At a humanoid robot's waist, a dark filler closes the left side between the hips and the torso frame, and carries a small white trim lug. Take x outward from the centreline, y backward and z up from the hips' top face. The frame's floor lies at z = 55, and a pedestal's flat side at x = 60. Two upright steel sleeves, 10 mm across, pass through at (85, -10) and (85, 34). The lug, 8 mm thick, stands against the plane y = -42 and has pilot holes for 3.9 x 16 mm screws at x, z = (96, 9) and (102, 31). The waistline limits the outside to an arc of 86 mm radius about x = 45, y = 0. A push on the robot presses the block with about 300 N. Forty are needed a year.

With the bolts' clamping carried by steel sleeves, this block only fills space and takes 300 N of pressure. Even on 300 mm² that is 1 MPa, so filament-printed ABS will do, and forty a year don't justify a mould.

It is 55 mm high, from hips to frame. The inner face stands at x = 60.3, just clear of the pedestal, and the outer faces step round inside the waistline, reaching x = 124. Upright corners are rounded by 5 mm. Two 10.3 mm holes slip over the sleeves, which also keep the block from turning.

The lug is screwed on from behind, so no head shows in front. Each head sits 8.2 mm behind the front face, which leaves 7.8 mm of screw for the lug. Driver holes 9 mm wide run from there out through the back. I print the block along y, so that these long holes stand upright and need no support.

The part in FreeCAD (millimetres):

```python
"""Left waist block. Here z counts from the ground, so the hips' top face lies at z = 1075."""

import FreeCAD as App
import Part
from FreeCAD import Vector

Y = Vector(0, 1, 0)
RUN = 0.3
HEAVY = (3.9, 16)
BAND_TOP = 1075
BELLY_Z = 1130
PEDESTAL_HALF = 60
SLEEVE_D = 10
WAIST_BOLTS = [(85, -10), (85, 34), (-85, 34), (-85, -10)]


def bore(spots, d, start, end):
    return [Part.makeCylinder(d / 2, end - start, Vector(x, y, start)) for x, y in spots]


def slab(outline, start, end, r):
    """An extruded polygon, its corners rounded by r."""
    points = [Vector(x, y, start) for x, y in outline]
    wire = Part.makePolygon(points + points[:1])
    body = Part.Face(wire).extrude(Vector(0, 0, end - start))
    corners = [e for e in body.Edges if e.BoundBox.ZLength > (end - start) / 2]
    return body.makeFillet(r, corners)


def pattern(size, way, points):
    return [(size, Vector(*p), way) for p in points]


def clearances(screws, sunk):
    """Clearance holes, and counterbores as deep as sunk over the heads."""
    tools = []
    for (d, length), point, way in screws:
        shank = Part.makeCylinder(d / 2 + 0.2, length + sunk, point - way * length, way)
        head = Part.makeCylinder(d + 0.6, sunk, point, way)
        tools += [shank, head]
    return tools


LUG_SCREWS = pattern(HEAVY, Y, [(96, -33.8, 1084), (102, -33.8, 1106)])


def make_waist_block():
    part = slab([(PEDESTAL_HALF + 0.3, -42), (119, -42), (124, 0), (118, 40), (96, 60), (PEDESTAL_HALF + 0.3, 60)], BAND_TOP, BELLY_Z, r=5)
    for tool in bore(WAIST_BOLTS[:2], SLEEVE_D + RUN, BAND_TOP, BELLY_Z):
        part = part.cut(tool)
    for tool in clearances(LUG_SCREWS, 100):
        part = part.cut(tool)
    return part.removeSplitter()


result = make_waist_block()
Part.show(result)
```
